A small air gripper has two fingers that face each other, each swung by a common rod between them. This is the finger; 40,000 a year.

Datum: the pivot axis, at the finger's mid-height. Sizes in mm.
- It turns on a 3.47 pin between cheeks 9 apart, from 5 degrees inward to 15 outward. The slot's floor is 6 behind the pivot.
- The rod drives it both ways through a roller 4.46 across and 2.2 long, just above mid-height. The roller's axis is 12.5 to the side and moves from 1.1 behind to 3.4 ahead of the pivot.
- The roller sits in a 4.5 slot in the rod's 8.5 head, which reaches 6 behind the roller's axis, with the slot's floor 4.8 behind it. The opposite finger uses the slot's lower half.
- Customer's jaw: two M3 threads through, crosswise, 12.8 and 20.3 ahead.
- Load: 87 N sideways at the outer thread.
- Greased, no seal; reach at most 30.

Forty thousand a year with a hollow blade and an offset drive end is work for metal injection moulding. Stainless 420 can be hardened afterwards for the roller and the pin.

The finger is an L. The blade is 6 × 8.3 mm, cored from both sides to 1.2 mm walls and a 1.6 mm web, so that it sinters evenly. Round bosses keep metal about the M3 threads.

The arm ends in an open fork 4.5 mm wide, because the roller's distance from the pivot changes as the finger swings. The fork is a leaf from 0.1 to 2.21 mm above the middle plane. Turned over, the same moulding fits the lower half of the slot, so one mould makes both fingers. A notch in the arm clears the rod's head when open.

At a prong, 87 × 20.3 / 12.5 = 141 N acting 2 mm out on 2.1 × 2.0 mm gives about 200 MPa. Pads 8.94 mm high round the eye take end thrust with 0.06 mm of play. Eye, pads and fork are ground.

The part in CadQuery (millimetres):

```python
"""Finger. A bell crank: the blade takes the user's jaw, the arm's fork straddles a roller. Turned over, it is the other finger."""

import cadquery as cq

SIDES = (-1, 1)
MOUTH = 0.3  # bevel on the fork's tips
EDGE = 0.2  # broken edge
SLOT_H = 9
PIVOT_D = 3.5
FINGER_L, FINGER_W, FINGER_H, TIP_R, RIM_R = 24.5, 6, 8.3, 0.4, 0.25
HEEL_X, HEEL_R = 4.4, 3.6
JAW_D, JAW_FIRST, JAW_PITCH = 3, 4.2, 7.5  # ISO metric M3 for the user's jaws
JAW_HOLES = [-FINGER_L + JAW_FIRST + k * JAW_PITCH for k in range(2)]
WALL, WEB, POCKET_R, POCKET_DRAFT, BOSS_R, BOSS_BLEND = 1.2, 1.6, 0.3, 1, 3.1, 0.25
EJECTOR_D, EJECTOR_PROUD = 2.4, 0.1
POCKET_END, SHELF_Z = -3.4, 2.2
ARM_L, ARM_W, CROOK_R = 15.5, 8, 2
ARM_NOTCH = [(HEEL_X, 6.4), (3.1, 7.3), (ARM_W / 2, 10.6)]  # clears the rod's head with the fingers open
FORK_FROM, FORK_GAP, FORK_ROOT, PRONG_R = 8, 4.5, 12, 0.5
CLEVIS_W, FORK_PLAY = 4.5, 0.04  # both forks lie side by side in the rod's slot, and key it by their ground faces
FORK_LOW, FORK_TOP = 0.1, CLEVIS_W / 2 - FORK_PLAY
ARM_POCKET_AT, ARM_POCKET_W, ARM_POCKET_L = (-0.2, 5), 4.8, 3.6
PAD_D, PAD_H = 5.6, SLOT_H - 0.06  # thrust pads between the cheeks


def finger_pockets():
    """The rooms that core out the upper half of a finger, and leave a round boss about each thread."""
    top, deep = FINGER_H / 2, (FINGER_H - WEB) / 2
    length = FINGER_L - WALL + POCKET_END
    bosses = (
        cq.Workplane("XZ")
        .pushPoints([(x, 0) for x in JAW_HOLES])
        .circle(BOSS_R)
        .extrude(FINGER_W / 2, both=True)
    )
    shelf = cq.Workplane("XY").box(JAW_FIRST, FINGER_W, 2 * SHELF_Z).translate((JAW_FIRST / 2 - FINGER_L, 0, 0))
    arm_pocket = (
        cq.Workplane("XY", origin=(*ARM_POCKET_AT, top))
        .placeSketch(cq.Sketch().rect(ARM_POCKET_W, ARM_POCKET_L).vertices().fillet(PRONG_R))
        .extrude(-deep, taper=POCKET_DRAFT)
    )
    return (
        cq.Workplane("XY", origin=(POCKET_END - length / 2, 0, top))
        .placeSketch(cq.Sketch().rect(length, FINGER_W - 2 * WALL).vertices().fillet(POCKET_R))
        .extrude(-deep, taper=POCKET_DRAFT)
        .cut(bosses)
        .cut(shelf)
        .edges("%ELLIPSE")
        .fillet(BOSS_BLEND)
        .union(arm_pocket)
    )


def finger_blank(stock=0.0):
    """The finger without its threads; stock lies on the eye, the pads and the fork's face and flanks, but not in the fork's root."""
    pockets = finger_pockets()
    half = FINGER_W / 2

    def corner_edge(body, corner):
        """The upright edge at a corner of the outline."""
        return body.edges(cq.selectors.NearestToPointSelector((*corner, 0)))

    root = cq.Workplane("XY").center(0, FORK_ROOT).circle(FORK_GAP / 2).extrude(FINGER_H, both=True)
    gap = (
        cq.Workplane("XY")
        .center(0, FORK_ROOT + ARM_L / 2)
        .rect(FORK_GAP - 2 * stock, ARM_L)
        .extrude(FINGER_H, both=True)
    )
    blank = (
        cq.Workplane("XY")
        .polyline([
            (-FINGER_L, -half), (HEEL_X, -half), *ARM_NOTCH, (ARM_W / 2, ARM_L),
            (-ARM_W / 2, ARM_L), (-ARM_W / 2, half), (-FINGER_L, half),
        ])
        .close()
        .extrude(FINGER_H / 2, both=True)
        .cut(root)
        .cut(gap)
        .edges("|Z and >Y")
        .fillet(PRONG_R)
    )
    blank = blank.newObject([corner_edge(blank, corner).val() for corner in ARM_NOTCH]).fillet(PRONG_R)
    blank = blank.edges("|Z and <X").fillet(TIP_R)
    blank = corner_edge(blank, (HEEL_X, -half)).fillet(HEEL_R)
    blank = corner_edge(blank, (-ARM_W / 2, half)).fillet(CROOK_R)
    blank = blank.faces("|Z").edges().fillet(RIM_R)

    # The fork is a leaf just above the middle plane, so that two like fingers pass each other; its tips are bevelled to enter the rod
    leaf = (
        cq.Workplane("YZ")
        .polyline([
            (FORK_FROM, FORK_LOW), (ARM_L, FORK_LOW), (ARM_L, FORK_TOP - MOUTH),
            (ARM_L - MOUTH - stock, FORK_TOP + stock), (FORK_FROM, FORK_TOP + stock),
        ])
        .close()
        .extrude(ARM_W, both=True)
    )
    around_leaf = (
        cq.Workplane("YZ")
        .center(FORK_FROM + ARM_L / 2, 0)
        .rect(ARM_L, PAD_H)
        .extrude(ARM_W, both=True)
        .cut(leaf)
    )
    ejectors = (
        cq.Workplane("XY")
        .pushPoints([(x, 0) for x in JAW_HOLES])
        .circle(EJECTOR_D / 2)
        .extrude(-(BOSS_R + EJECTOR_PROUD))
    )
    pads = cq.Workplane("XY").circle(PAD_D / 2).extrude(PAD_H / 2 + stock, both=True)
    pivot = cq.Workplane("XY").circle(PIVOT_D / 2 - stock).extrude(PAD_H, both=True)
    return (
        blank.cut(around_leaf)
        .cut(pockets)
        .cut(pockets.mirror("XY"))
        .union(ejectors)
        .union(pads)
        .cut(pivot)
    )


finger = finger_blank()
for side in SIDES:
    flank = cq.Plane(origin=(0, side * FINGER_W / 2, 0), xDir=(1, 0, 0), normal=(0, side, 0))
    finger = (
        finger.copyWorkplane(cq.Workplane(flank))
        .pushPoints([(x, 0) for x in JAW_HOLES])
        .cskHole(JAW_D, JAW_D + 2 * EDGE, 90, depth=FINGER_W / 2)
    )

result = finger
```
